A cable chain ends at the back of a tool head that rides up and down a tower, and this part holds that end above the head's cover. Heights count from the seam between the head's base plate and its cover: the base plate offers a flat rear face in a notch 54 mm wide, with two M3 threads 28 mm apart at −6.5 mm; the cover rises to 76 mm, 0.5 mm in front of that face. The chain's bracket lies against the same plane, with four M3 screws at ±16 mm and heights of 88.5 and 106.5 mm. Behind the face, 12 mm are free to the tower. Chain and cables drag with up to 10 N, and splashes occur. Yearly need: 400.

Both fixings lie in one plane, so a flat strip reaches from one to the other without a bend. It is 44 wide, which fits the notch, and runs from −12.5 to 117.

Steel S355, 3 mm thick, keeps it stiff in the narrow space behind the cover. With 10 N at the middle of the chain's screws it gives by 10 × 104³ / (3 × 210 000 × 99) = 0.18 mm, measured from the foot's screws. The thickness also holds six turns of an M3 thread, so the bracket needs no nuts at the back.

At the foot, two countersunk holes keep the screw heads flush on the side that faces the tower, where 9 mm stay free. The outline is laser-cut with 2 mm corners, and the holes are drilled and tapped in a jig. Black paint protects the steel from splashes.

The part in CadQuery (millimetres):

```python
"""Chain holder. Heights z count from the seam; y runs toward the tower, and the notch's rear face lies at y = 33.5."""

import cadquery as cq

CLEARANCE = {2: 2.4, 2.5: 2.9, 3: 3.4, 4: 4.5, 5: 5.5, 6: 6.6}  # ISO 273 medium
SUNK_HEAD = 2.24  # ISO 10642 head, in thread diameters

CHAIN_SCREW_X = 16
JAW_Z = 223
JAW_L = 70
HEAD_Z = JAW_Z + JAW_L
NOTCH_Y = 33.5
HOLDER_HALF, HOLDER_T, HOLDER_LOW, HOLDER_HIGH, HOLDER_SCREW = 22, 3, -12.5, 117, (14, -6.5)
PIVOT_Z = 417.5
MOVING_END_SCREWS = (-18, -36)  # from the pivot

# Hole centres as (z, x)
HOLDER_FOOT_HOLES = [(HOLDER_SCREW[1], side * HOLDER_SCREW[0]) for side in (1, -1)]
HOLDER_CHAIN_TAPS = [(PIVOT_Z + z - HEAD_Z, side * CHAIN_SCREW_X) for z in MOVING_END_SCREWS for side in (1, -1)]

rear = cq.Workplane("ZX", origin=(0, NOTCH_Y + HOLDER_T, 0))

holder = (
    cq.Workplane("ZX", origin=(0, NOTCH_Y, 0))
    .center((HOLDER_LOW + HOLDER_HIGH) / 2, 0)
    .rect(HOLDER_HIGH - HOLDER_LOW, 2 * HOLDER_HALF)
    .extrude(HOLDER_T)
    .edges("|Y")
    .fillet(2)
    .copyWorkplane(rear)
    .pushPoints(HOLDER_FOOT_HOLES)
    .cskHole(CLEARANCE[3], round(SUNK_HEAD * 3, 2), 90)
    .copyWorkplane(rear)
    .pushPoints(HOLDER_CHAIN_TAPS)
    .hole(3)
)

result = holder
```
